- Curls the little finger of a toy hand when drawn in, and helps to push it straight when let out.
- Datum: the centre of the yoke's peg, y = 0; the yoke's face is z = 0.
- Peg: 4 mm diameter, 1.5 high. Ribs above it leave 1.7 mm over the face.
- Fingertip: a 2 mm cross screw at y = 63, through a hollow 6.5 wide and 3.5 high, whose palm side is at z = 1.5. At the screw a ramp 4 mm wide rises from the hollow's back to about z = -0.2, and leaves 1.6 mm for the strap's end. The strap enters from the root end.
- On the way it slides along that palm side, over three joints that bend by up to 51°, 58° and 58°. The edges there are rounded to 8 mm.
- Tension up to 97 N if this finger alone is blocked.
- Indoor and garden use, for 200,000 toys a year with one each.

Pulling asks for section, bending for thinness, and pushing for some stiffness, which excludes cord. A moulded PA6 band, 6 mm wide and 0.6 mm thick, balances the three. It carries 97/(6 x 0.6) = 27 MPa, and round an 8 mm edge its skin strains by 0.3/8.3 = 3.6%. Inside the narrow hollow it can't buckle far when it pushes.

The ends need more thickness than the band. Both eyes are 1.5 mm thick, as high as the peg, so the fingertip screw presses on its eye with 97/(2 x 1.5) = 32 MPa. The yoke's eye is 7.4 mm across with a 4.2 mm hole. The fingertip's is only as wide as the band, with a 2.2 mm hole, so it passes through the 6.5 mm hollow.

The eyes thicken on one side only. The palm side stays one flat face at z = 1.5, which slides without a step.

The model, in CadQuery:

```python
"""Little strap. A strap, with a thick eye for the yoke's peg and one for the fingertip screw."""

import cadquery as cq

PLAY = 0.2
FINGERS = {"Little": (25.5, 43, 53.5, 62), "Ring": (29, 50, 62, 72.5),
           "Middle": (30.5, 54, 65.5, 76), "Index": (27.5, 47.5, 58.5, 69)}  # the two webs, the screw and the end
TIP_SCREW_D = 2
STRAP_W = 6
STRAP_T, STRAP_Z, EYE_D, EYE_T, PEG_D, PEG_Y = 0.6, 1.5, 7.4, 1.5, 4, -9.5

finger = "Little"

length = FINGERS[finger][2] - PEG_Y
strap = (
    cq.Workplane("XY", origin=(0, 0, STRAP_Z - STRAP_T))
    .box(STRAP_W, length, STRAP_T, centered=(True, False, False))
)
for y, eye, pin in ((0, EYE_D, PEG_D), (length, STRAP_W, TIP_SCREW_D)):
    top = cq.Workplane("XY", origin=(0, y, STRAP_Z))
    strap = strap.union(top.circle(eye / 2).extrude(-EYE_T))
    strap = strap.cut(top.circle((pin + PLAY) / 2).extrude(-EYE_T))

result = strap
```
